We need a cover for the rear part of the left foot of a desk riser, to hide a welded steel tube and give a clean edge. Take distances rearward from the seam where it meets the front cap, and heights from the desk.

The tube is 30 mm wide, lies 5 to 25 mm high and ends 221 mm behind the seam. A 20 × 20 mm rail joins its inner side at the same height, centred 210 mm back. Screws of 3.5 mm come up through the tube's centreline 51 and 181 mm back and stand 8.5 mm above its top. At the seam the cap is 41 mm wide, from 4 to 41 mm high, with its inner face 21 mm from the tube's centreline. Its inner top corner is cut back to a ledge 5 mm wide and 31 mm high, from which the side slopes up to the top at 30° from the vertical. Its outer top edge is rounded to 4 mm.

When the riser folds, parts come down to 61 mm. It only takes knocks and cleaning, indoors. 30,000 a year.

It is a visible shell with no load, so I mould it in ABS with 2 mm walls and 1° of draft, parted at the rim. It is 225 mm long and open at the seam, where it matches the cap's 41 × 37 mm section. The rim hangs 1 mm below the tube, so no steel shows from the side.

Behind the seam the outer top edge becomes a 42 mm radius, which fades out over the last 35 mm so that both pieces meet flush. That lowers the roof over the screws to about 33.5 mm above the rim. Two 7 mm bosses stand on the tube, 21 mm above the rim, with pilots 2.8 mm wide and 10 mm deep. The screws need 8.5 mm, and about 2.5 mm of skin stays above them.

A gap in the inner wall, 21.5 mm wide at the rim, drops over the rail and clears its top by 0.5 mm. It narrows upward so that it leaves the mould.

The model, in FreeCAD:

```python
"""Left cover.

Its inner face lies on x = 0 with the outer side toward -x, and its rim on z = 0, 4 mm above the desk.
The seam is at y = 31, and the rear lies toward -y.
"""

from math import radians, tan

import FreeCAD as App
import Part
from FreeCAD import Vector

WALL, DRAFT = 2, 1
MIDDLE_Y = -41
PAD_H = 5
TUBE = 20
RAIL_Y, RAIL_L = 138, 694
END_W = 30
END_X = (RAIL_L + END_W) / 2
COVER_SCREW_YS = (-150, -20, 75, 165)
FOOT_X, FOOT_Z, FOOT_W, FOOT_H, FOOT_L, FOOT_Y, FOOT_EDGE_R, SEAM_Y = 341, 4, 41, 37, 410, 11, 4, 31
SCOOP_CENTRE, SCOOP_R, SCOOP_END, SCOOP_RISE = (10, -7), 42, -4, 16
LEDGE_W, LEDGE_Z, LEDGE_YS, LEDGE_SLOPE = 5, 27, (-171, 98), 30
COVER_BOSS_D, COVER_PILOT, COVER_PILOT_DEPTH = 7, 2.8, 10


def tapered_box(w, l, h, taper, base):
    """A box standing on the centre of its base, its four sides leaning inward by the taper."""
    x, y = w / 2, l / 2
    d = h * tan(radians(taper))
    box = Part.makeWedge(-x, 0, -y, -y + d, -x + d, x, h, y, y - d, x - d)
    box.rotate(Vector(0, 0, 0), Vector(1, 0, 0), 90)  # the wedge tapers along its y
    box.translate(base)
    return box


def tapered_pin(d, h, taper, base):
    """A round pin of diameter d at its base, narrowing upward by the taper."""
    return Part.makeCone(d / 2, d / 2 - h * tan(radians(taper)), h, base)


def foot_body(inset):
    """The solid form of the cover, run on past the seam and drawn toward +x (the result is mirrored); with an inset of one wall, the room inside it."""
    body = tapered_box(
        FOOT_W - 2 * inset, FOOT_L - 2 * inset, FOOT_H - inset, DRAFT, Vector(FOOT_W / 2, FOOT_Y, 0)
    )
    edges = [e for e in body.Edges if e.CenterOfMass.z > 1 and abs(e.CenterOfMass.x - FOOT_W / 2) > 1]
    body = body.makeFillet(FOOT_EDGE_R - inset, edges)

    x1, x2 = -1, FOOT_W + 9
    z1, z2 = 10, 10 + FOOT_H
    outline = Part.makePolygon([Vector(x, SCOOP_END, z) for x, z in ((x1, z1), (x2, z1), (x2, z2), (x1, z2), (x1, z1))])
    circle = Part.makeCircle(
        SCOOP_R - inset, Vector(SCOOP_CENTRE[0], SCOOP_END, SCOOP_CENTRE[1]), Vector(0, -1, 0)
    )
    profile = Part.Face(outline).cut(Part.Face(Part.Wire(circle))).Faces[0]
    scoop = profile.extrude(Vector(0, -FOOT_L, 0))
    rising_scoop = profile.extrude(Vector(0, 2 * (SEAM_Y - SCOOP_END), 2 * SCOOP_RISE))

    ledge_h = FOOT_H - LEDGE_Z + 2 * WALL
    ledge_w, ledge_l = 2 * LEDGE_W + inset, LEDGE_YS[1] - LEDGE_YS[0] + inset
    ledge = tapered_box(
        ledge_w, ledge_l, ledge_h, -LEDGE_SLOPE, Vector(0, sum(LEDGE_YS) / 2, LEDGE_Z - inset)
    )
    return body.cut(scoop).cut(rising_scoop).cut(ledge)


def cover_form():
    """The outside of the rear cover."""
    rear = tapered_box(FOOT_L, FOOT_L, 2 * FOOT_H, DRAFT / 2, Vector(0, SEAM_Y - FOOT_L / 2, 0))
    return foot_body(0).common(rear)


def make_cover():
    seat_z = PAD_H + TUBE - FOOT_Z
    screws = [Vector(END_X - FOOT_X, y, seat_z) for y in COVER_SCREW_YS if y < SEAM_Y]

    # the room inside, less the bosses that stand on the tube
    room = foot_body(WALL)
    for screw in screws:
        room = room.cut(tapered_pin(COVER_BOSS_D, FOOT_H, -DRAFT, screw))

    cover = cover_form().cut(room)
    for screw in screws:
        cover = cover.cut(tapered_pin(COVER_PILOT, COVER_PILOT_DEPTH, DRAFT / 2, screw))

    rail_gap = tapered_box(
        4 * WALL,
        TUBE + 1.5,  # gap for the rail
        seat_z + 0.5,
        DRAFT,
        Vector(0, MIDDLE_Y - RAIL_Y, 0),
    )
    return cover.cut(rail_gap)


result = make_cover().mirror(Vector(0, 0, 0), Vector(1, 0, 0))
Part.show(result)
```
